Design one length of the air actuator that curls a finger. It spans two hooks on the finger's cloth and is one of a welded string.

Datum: the actuator's axis at the middle of the first hook, y along the finger, z away from the cloth. Both hooks are 8 mm long with a 13.4 mm bore. At rest the second one's middle is at y 23.7, z −5.3, tilted 25 degrees toward the cloth. The cloth lies 11 mm below the axis, and the piece bends about a line 12 mm below it, from straight to 50 degrees. There is room for 22 mm across.

The piece before it ends in a 12.7 mm spigot that reaches y 3.4. The piece after it has a 12.6 mm bore, which opens 3.7 mm before the second hook's middle.

Air runs from −80 to +140 kPa. At 100 kPa it should push with at least 16 N before its own stiffness. We need 240,000 a year.

The piece must push, pull and bend, so it is a bellows, extrusion blown with a 0.5 mm wall. Four folds at 4 mm pitch fill the 16 mm between the necks. Crests of 20 mm and roots of 12.7 mm give a mean bore of 15.35 mm, and so 18.5 N at 100 kPa.

It is blown at the 25-degree rest curl. Straight, the folds close to about 10.8 mm; at 50 degrees they open to 21.2 mm. That is 5.2 mm either way instead of 10.5 mm one way. Each fold has about 8 mm of flank, so it never pulls flat.

The 13.6 mm neck is squeezed by 0.2 mm in its hook. The far end is a 12.7 mm spigot, 0.1 mm tight in the next neck for welding, with a 9 mm opening for the air.

LDPE blows and welds well, but ordinary grades are too stiff to reach either end of the travel. At about 200 MPa the four folds pull back with some 3.9 N/mm, or 20 N at 5.2 mm, against the air's 18.5 N at 100 kPa and 14.8 N at −80 kPa. So the piece is blown in a soft TPU of about 35 MPa, near 90 Shore A. Its folds take about 0.7 N/mm, or 3.7 N at either end, which leaves 14.8 N at 100 kPa and 11.1 N at −80 kPa. LDPE doesn't weld to TPU, so the designers of the pieces before and after it are asked to make those of TPU too.

The part in CadQuery (millimetres):

```python
"""Bellows 25, blown in a soft TPU, near 90 Shore A. The origin lies on the cloth, 11 mm below the brief's datum."""

from math import atan2, cos, degrees, pi, radians, sin, tan
import cadquery as cq

AXIS_H = 11  # above the cloth
CREST_R, CREST_LAND, ROOT_R, ROOT_LAND = 10, 0.25, 6.35, 0.3
FOLDS, FOLD_PITCH = 4, 4
BELLOWS_WALL = 0.5
ROOT_WALL, FLANK_WALL, CREST_WALL, CREST_GAPE = 0.95, 1.05, 2.3, 1.6  # in walls: the skin draws thin over a root and fills a crest
NECK_HALF, NECK_R = 4.3, 6.8
SOCKET_START, SPIGOT_END, SPIGOT_NOSE, THROAT_D = -3.7, 3.4, 0.8, 9  # along the axis from the middle of a clip, and the air's way through a neck
TIP_R = 5.9
TIP_L = 2.5
FLAT, EASY, TIGHT = 15, 25, 40


def pos(y, z=0):
    return cq.Location((0, y, z))


def turn_x(angle):
    return cq.Location((0, 0, 0), (1, 0, 0), angle)


def arc(radius, angle):
    """So far round an arch that falls away from the face."""
    return pos(0, -radius) * turn_x(-angle) * pos(0, radius)


def in_folds(curl, along):
    """The bellows' axis, so far past the neck in a clip."""
    radius = FOLDS * FOLD_PITCH / radians(curl)
    return pos(NECK_HALF, AXIS_H) * arc(radius, degrees(along / radius))


def next_clip(curl):
    return in_folds(curl, FOLDS * FOLD_PITCH) * pos(NECK_HALF, -AXIS_H)


def ring(place, r):
    """A circle square to the axis at a place."""
    across = place * turn_x(-90) * cq.Location((0, 0, 0), (0, 0, 1), 90)
    return cq.Wire.makeCircle(r, cq.Vector(0, 0, 0), cq.Vector(0, 0, 1)).moved(across)


def bellows_skin(curl, wall, closed):
    """The solid that lies so far inside the outer face: a neck, four sharp folds, and a spigot for the next neck or a closed tip."""
    flank = atan2((FOLD_PITCH - CREST_LAND) / 2, CREST_R - ROOT_R)
    root_land, end = wall * tan(pi / 4 - flank / 2), next_clip(curl) * pos(0, AXIS_H)
    step = (NECK_R - ROOT_R) * tan(flank)
    gape = CREST_GAPE * wall * CREST_R * radians(curl) / (FOLDS * FOLD_PITCH)  # the air reaches further into a crest on the open side of the curl
    root = sorted({(side * (ROOT_LAND / 2 + FLANK_WALL * wall * sin(radians(angle))), ROOT_WALL * wall * cos(radians(angle))) for angle in (25, 70) for side in (1, -1)})
    rings = [(pos(SOCKET_START - wall, AXIS_H), NECK_R - wall), (pos(NECK_HALF + step + root_land, AXIS_H), NECK_R - wall)]
    for fold in range(FOLDS):
        if fold:
            rings += [(in_folds(curl, fold * FOLD_PITCH) * pos(y), ROOT_R - inward) for y, inward in root]
        rings += [(in_folds(curl, (fold + 0.5) * FOLD_PITCH + y) * pos(0, gape), CREST_R - CREST_WALL * wall) for y in (-CREST_LAND / 2, CREST_LAND / 2)]
    stub_r, reach = (TIP_R, NECK_HALF + TIP_L) if closed else (ROOT_R, SPIGOT_END)
    neck = [(-NECK_HALF - root_land + (ROOT_R - stub_r) * tan(flank), stub_r), (reach - 2 * SPIGOT_NOSE, stub_r), (reach - wall, stub_r - SPIGOT_NOSE + wall / 3)]
    rings += [(end * pos(y), r - wall) for y, r in neck]
    return cq.Workplane(obj=cq.Solid.makeLoft([ring(place, r) for place, r in rings], True))


curl = EASY
closed = False

outside, air = bellows_skin(curl, 0, closed), bellows_skin(curl, BELLOWS_WALL, closed)
folds = outside.cut(air)
if not closed:
    spigot_face = cq.Plane(next_clip(curl) * pos(SPIGOT_END, AXIS_H) * turn_x(-90))
    throat = cq.Workplane(spigot_face).circle(THROAT_D / 2).extrude(-2 * BELLOWS_WALL)
    folds = folds.cut(throat)

result = folds
```
